The lid of a pool robot is an ASA shell with 2.8 mm walls and a flat open end that faces outward and 45° down. It is about 305 mm wide along its lower edge and 59 mm high up the slope in the middle, curving down to both sides. A grid must close that end, let the lid fill and drain freely, and carry the lid's hinge. Measured from the lower edge of the grid's outer face, the hinge axis lies 5.7 mm down the slope and 10.6 mm behind, square to the face. At 110 mm to each side of the middle a pair of chassis lugs, 12 mm wide overall, has slots 6.4 mm high for the hinge. The lid weighs under 0.5 kg and swings 40° by hand. Expect sun and pool water, and 10,000 pieces a year.

ASA suits the sun and welds to the lid's ASA edge, so the joint needs no screws. The piece is injection moulded.

A 2 mm flange follows the lid's outline. Its funnels are 6 mm deep from the outer face, so they stand 4 mm out behind it, at a pitch of 19.5 x 17 mm. Their mouths are 17.6 x 15 mm, which leaves webs of about 2 mm between them. The walls slope in by 22°, so the openings narrow to about 13 x 10 mm and the tool draws straight out. The outer cells are trimmed to stay inside the rim.

Each hinge is a 6 mm bar between two 2.6 mm cheeks. The cheeks stand 12.8 mm apart at the bar, which leaves 0.4 mm at each side of the lugs. The bars lie below the flange's edge, so both mould halves can reach round them and no slide is needed. The front half fills the gap in front of each bar, so there the cheeks' inner faces open by 0.6° a side toward the front. If the cheeks thinned toward the back all the way, those faces would hold the front half by up to 0.08 mm a side. Behind the bar and behind the flange the rear half forms the inner faces, and there they open toward the back.

CAD program (FreeCAD, mm):

```python
"""Honeycomb. Lies face up: Z is out of the cells, Y up the slope."""

import math
import FreeCAD as App
import Part
from FreeCAD import Vector

DRAFT = 0.6
HINGE_X, HINGE_Y, HINGE_Z, HINGE_D, HINGE_HALF = 110, 141.5, 96, 6, 6
LID_WALL, LIP_PLANE, COMB_Y, COMB_FLANGE = 2.8, 60.5, 153, 2  # the honeycomb's face is z = y - LIP_PLANE
CELL_PITCH, CELL_DEPTH, CELL_ROWS, CELL_COLUMNS = (19.5, 17), 6, 3, 15
LID_FLOOR = [
    (0, 0, 1, [(196.5, 60), (193.5, 138), (187, 143), (176.5, 161), (158.5, 186), (139, 207), (120, 224), (98, 237.5), (72, 244.5), (25, 246)]),
    (43, -0.3, 1, [(195.5, 60), (192.5, 137), (186, 142), (175.5, 160), (157.5, 185.5), (138.5, 206.5), (119.5, 223.5), (97.5, 237), (72, 244), (25, 245.5)]),
]
LID_FACE = [
    (54, -0.3, 1, [(195, 60), (192, 136.5), (185.5, 141.5), (175, 160), (158, 187), (140, 209.5), (121, 229), (99, 245), (72, 252.5), (25, 255)]),
    (92, 0.1, 1, [(191, 60), (188, 134), (182, 139), (172.5, 156), (156, 181), (137, 205), (117, 227), (95, 243), (70, 250), (25, 252)]),
    (130, 0.6, 1, [(184.5, 60), (181.5, 130), (177, 135), (168.5, 150), (152, 173), (132, 198), (111, 222), (89, 238.5), (66, 244.5), (25, 247)]),
]
LID_CHEEK = [
    (141, 0.85, 0.6, [(173, 60), (167.5, 122), (163, 127.5), (155, 141), (140, 162), (122, 185), (102, 205), (82, 218), (61, 224), (25, 226)]),
    (151, 0.9, 0.6, [(162, 60), (153, 114), (148.5, 120), (141.5, 132), (129, 150), (113, 170), (96, 184), (78, 191), (60, 193), (25, 194)]),
    (158, 0.9, 0.6, [(154, 60), (141, 107), (137, 112.5), (130, 123), (120, 139), (108, 156), (94, 167), (78, 171), (59, 172), (25, 172.5)]),
    (162.5, 0.9, 0.6, [(149, 60), (129, 101), (125, 106.5), (118, 117), (109, 131), (100, 145), (89, 155), (76, 159), (58, 160), (25, 160.5)]),
]
SIDE = App.Placement(Vector(0, 0, 0), App.Rotation(Vector(0, 1, 0), Vector(0, 0, 1), Vector(1, 0, 0), "ZXY"))  # sketches are (y, z), depth is x


def slope(degrees):
    return math.tan(math.radians(degrees))


def rect(u0, u1, v0, v1, r=0):
    return [(u0, v0, r), (u1, v0, r), (u1, v1, r), (u0, v1, r)]


def outline(corners, inset=0):
    """A closed outline through corners (u, v, radius), moved inward by inset."""
    spots = [Vector(c[0], c[1], 0) for c in corners]
    hand = math.copysign(1, sum(a.cross(b).z for a, b in zip(spots, spots[1:] + spots[:1])))
    bends = []
    for k, corner in enumerate(corners):
        a = (spots[k] - spots[k - 1]).normalize()
        b = (spots[(k + 1) % len(spots)] - spots[k]).normalize()
        turn = hand * math.atan2(a.cross(b).z, a.dot(b))
        spot = spots[k] + Vector(-a.y - b.y, a.x + b.x, 0) * (hand * inset / (1 + a.dot(b)))
        r = max(corner[2] - inset * math.copysign(1, turn), 0.3) if corner[2] else 0
        run = r * math.tan(abs(turn) / 2)
        middle = spot + (b - a).normalize() * (r / math.cos(turn / 2) - r) if r else None
        bends.append((spot - a * run, middle, spot + b * run))
    edges = []
    for bend, following in zip(bends, bends[1:] + bends[:1]):
        if bend[1] is not None:
            edges.append(Part.Arc(*bend).toShape())
        edges.append(Part.makeLine(bend[2], following[0]))
    return Part.Wire(edges)


def at_depth(wire, depth):
    return wire.translated(Vector(0, 0, depth))


def prism(corners, start, end, draft=0, inset=0):
    """An outline extruded from depth start to end; with draft it narrows toward end."""
    first = at_depth(outline(corners, inset), start)
    if not draft:
        return Part.Face(first).extrude(Vector(0, 0, end - start))
    return Part.makeLoft([first, at_depth(outline(corners, inset + abs(end - start) * slope(draft)), end)], True, True)


def lid_section(row, side, depth):
    """One section of the lid's skin, or of the face that lies depth under it."""
    x, shift, sink, points = row
    spots = [Vector(0, y, z) for y, z in points]
    ways = [(b - a).normalize() for a, b in zip(spots, spots[1:])]
    spots = [p + Vector(0, -a.z - b.z, a.y + b.y) * (sink * depth / (1 + a.dot(b))) for p, a, b in zip(spots, ways[:1] + ways, ways + ways[-1:])]
    spots[0], spots[-1] = spots[0] - Vector(0, 0, depth), spots[-1] - Vector(0, depth, 0)
    spots.append(Vector(0, spots[-1].y, spots[0].z))
    tilt = slope(1) if row is LID_CHEEK[-1] else 0
    spots = [Vector(side * (x - shift * depth - tilt * (p.z - 80)), p.y, p.z) for p in spots]
    curve = Part.BSplineCurve()
    curve.interpolate(Points=spots[2:-1], Parameters=[0.0, 0.7, 1.8, 3.0, 4.1, 5.2, 6.2, 8.0])
    return Part.Wire([
        Part.makeLine(spots[0], spots[1]),
        Part.makeLine(spots[1], spots[2]),
        curve.toShape(),
        Part.makeLine(spots[-2], spots[-1]),
        Part.makeLine(spots[-1], spots[0]),
    ])


def lid_dome(depth):
    """The patches of the lid's skin: recess, its two ramps, the faces and the cheeks meet in creases."""
    patches = [[(LID_FLOOR[1], -1), (LID_FLOOR[0], 1), (LID_FLOOR[1], 1)]]
    patches += [[(row, side) for row in rows] for side in (-1, 1) for rows in ([LID_FLOOR[1], LID_FACE[0]], LID_FACE, [LID_FACE[-1], *LID_CHEEK])]
    return [Part.makeLoft([lid_section(row, side, depth) for row, side in patch], False, False, False, 8) for patch in patches]


COMB = App.Placement(Vector(0, COMB_Y, COMB_Y - LIP_PLANE), App.Rotation(Vector(-1, 0, 0), Vector(0, 1, 1), Vector(0, 1, -1), "ZXY"))


def hinge_on_comb():
    spot = COMB.inverse().multVec(Vector(0, HINGE_Y, HINGE_Z))
    return spot.y, spot.z


def comb_outline(depth):
    """The lid's open end, or the outline that lies depth inside it."""
    count = 30
    window = Part.makeBox(400, 100, 10, Vector(-200, 0, -COMB_FLANGE))
    runs = []
    for patch in lid_dome(depth):
        strip = patch.transformed(COMB.inverse().toMatrix()).common(window)
        rim = [e for e in strip.Edges if abs(e.CenterOfMass.z + COMB_FLANGE) < 0.01]
        points = Part.Wire(Part.sortEdges(rim)[0]).discretize(count)
        runs.append(sorted([Vector(p.x, p.y, -COMB_FLANGE) for p in points], key=lambda p: p.x))
    runs.sort(key=lambda run: run[0].x)
    edges = []
    for k, run in enumerate(runs):
        if k:
            run[0] = runs[k - 1][-1]
        curve = Part.BSplineCurve()
        curve.interpolate(Points=run, Parameters=[i / (count - 1) for i in range(count)])
        edges.append(curve.toShape())
    edges.append(Part.makeLine(runs[-1][-1], runs[0][0]))
    return Part.Wire(edges)


def comb_cells(start, draft, inset, rim):
    """The funnels of the honeycomb; the outer ones end so far inside its rim."""
    across, up = CELL_PITCH
    field = Part.Face(comb_outline(LID_WALL + 0.4)).extrude(Vector(0, 0, COMB_FLANGE))
    limit = Part.makeLoft([at_depth(comb_outline(LID_WALL + rim + taper), lift) for taper, lift in ((0, COMB_FLANGE + 0.5), (0.4, -CELL_DEPTH))], True, True)
    spots = [((i - (CELL_COLUMNS - 1) / 2) * across, 10 + j * up) for i in range(CELL_COLUMNS) for j in range(CELL_ROWS)]
    cells = []
    for u, v in spots:
        if field.isInside(Vector(abs(u) - 2, v - (4.5 if v > 2 * up else 1.5), -1), 1e-6, False):
            cell = prism(rect(u - 8.8, u + 8.8, v - 7.5, v + 7.5, 3.5), start, -CELL_DEPTH, draft, inset)
            cells += cell.common(limit).Solids
    return cells


hinge_y, hinge_z = hinge_on_comb()
comb = Part.Face(comb_outline(0)).extrude(Vector(0, 0, COMB_FLANGE))
comb = comb.multiFuse(comb_cells(-1, 14, -0.9, 0)).removeSplitter()
comb = comb.cut(comb_cells(0, 22, 0, 1.8)).removeSplitter()
# hinge bars between cheeks
for x in (-HINGE_X, HINGE_X):
    cheeks = [prism(rect(u - 1.4, u + 1.4, hinge_y - 4.5, 3), -0.5, hinge_z - 4.5, DRAFT) for u in (x - HINGE_HALF - 1.7, x + HINGE_HALF + 1.7)]
    profile = prism([(3, -0.5, 0), (0, -0.5, 0), (hinge_y - 4.2, hinge_z + 2, 3), (hinge_y - 4.2, hinge_z - 4.2, 4), (3, hinge_z - 4.2, 4)], x - HINGE_HALF - 4, x + HINGE_HALF + 4)
    profile = profile.transformed(SIDE.toMatrix())
    # the front mould half fills the gap before the bar, up to the flange's edge, so the gap opens toward the front there
    gap = Part.makeLoft([at_depth(outline(rect(x - half, x + half, hinge_y - 5, top)), z) for half, top, z in ((HINGE_HALF + 0.4, hinge_y + HINGE_D / 2 + 0.3, hinge_z), (HINGE_HALF + 0.4 - hinge_z * slope(DRAFT), 0, 0))], True, True)
    bar = Part.makeCylinder(HINGE_D / 2, 2 * (HINGE_HALF + 1.5), Vector(x - HINGE_HALF - 1.5, hinge_y, hinge_z), Vector(1, 0, 0))
    comb = comb.multiFuse([cheek.cut(gap).common(profile) for cheek in cheeks] + [bar]).removeSplitter()

result = comb
Part.show(result)
```
